This is the centre of a support wheel under a pallet stacker, which carries 10 kN and rolls at up to 1.5 m/s. A wheel maker casts a polyurethane tread onto it, 250 mm in outside diameter, 190 mm in bore and 80 mm wide. It turns on a fixed axle through two sealed ball bearings of clearance class C4, 62 mm in outside diameter and 16 mm wide, whose inner rings are held apart by a spacer 39.6 mm long. That spacer must never load the balls sideways. The wheel runs in a slot 128 mm wide, on dry concrete indoors. Each vehicle has two, so 120 are made a year.

The load stands still while the hub turns, so the outer rings would creep in a loose seat. Both seats are therefore bored 0.025 mm under the rings' 62 mm. That squeezes the rings, and would on average use up the 0.005 to 0.020 mm of clearance in a normal bearing; class C4 has 0.023 to 0.041 mm. The shoulders between them are 40 mm apart, 0.4 mm more than the spacer, so the spacer can never push the inner rings apart against the balls. The seats are 20 mm deep, which sets the 16 mm bearings 4 mm inside the faces.

The hub is turned from a C45 slug in two chuckings, 190 mm in diameter and as wide as the tread, which is then backed by steel over its full width. Between the shoulders the bore is 54 mm.

Six 24 mm holes on a 126 mm circle take out 1.7 kg. They leave 20 mm of steel to the bearing seats and 20 mm to the rim.

The part in OpenSCAD (millimetres):

```openscad
// Load wheel hub.

$fn = 192;
eps = 0.01;

WHEEL_W = 80;
RIM_D = 190;
WHEEL_BEARING = [30, 62, 16];  // 6206-2RS C4
SEAT_GRIP = 0.025;  // of the outer rings, which turn under load
HUB_SEAT = 20;  // depth of each bearing seat
HUB_BORE = 54;  // the bore between them
HUB_HOLES_R = 63;  // bolt circle
HUB_HOLES = 6;
HUB_HOLE_D = 24;
HUB_SHOULDERS = WHEEL_W - 2 * HUB_SEAT;

// A turned profile as [radius, z] points; a third number chamfers that corner.
function chamfered(corners) =
    let (n = len(corners))
    [for (k = [0 : n - 1])
        let (c = corners[k], p = [c[0], c[1]])
        each len(c) == 2 ? [p] :
            [for (other = [corners[(k + n - 1) % n], corners[(k + 1) % n]])
                let (run = [other[0], other[1]] - p)
                p + run * c[2] / norm(run)]];

HUB_SEAT_R = (WHEEL_BEARING[1] - SEAT_GRIP) / 2;
HUB_PROFILE = chamfered([
    [HUB_SEAT_R, -WHEEL_W / 2, 1],
    [RIM_D / 2, -WHEEL_W / 2, 2],
    [RIM_D / 2, WHEEL_W / 2, 2],
    [HUB_SEAT_R, WHEEL_W / 2, 1],
    [HUB_SEAT_R, HUB_SHOULDERS / 2],
    [HUB_BORE / 2, HUB_SHOULDERS / 2],
    [HUB_BORE / 2, -HUB_SHOULDERS / 2],
    [HUB_SEAT_R, -HUB_SHOULDERS / 2]
]);

module hub() {
    difference() {
        rotate_extrude() polygon(HUB_PROFILE);
        for (k = [0 : HUB_HOLES - 1])
            rotate(k * 360 / HUB_HOLES)
                translate([HUB_HOLES_R, 0, 0])
                    cylinder(d = HUB_HOLE_D, h = WHEEL_W + 2 * eps, center = true);
    }
}

hub();
```
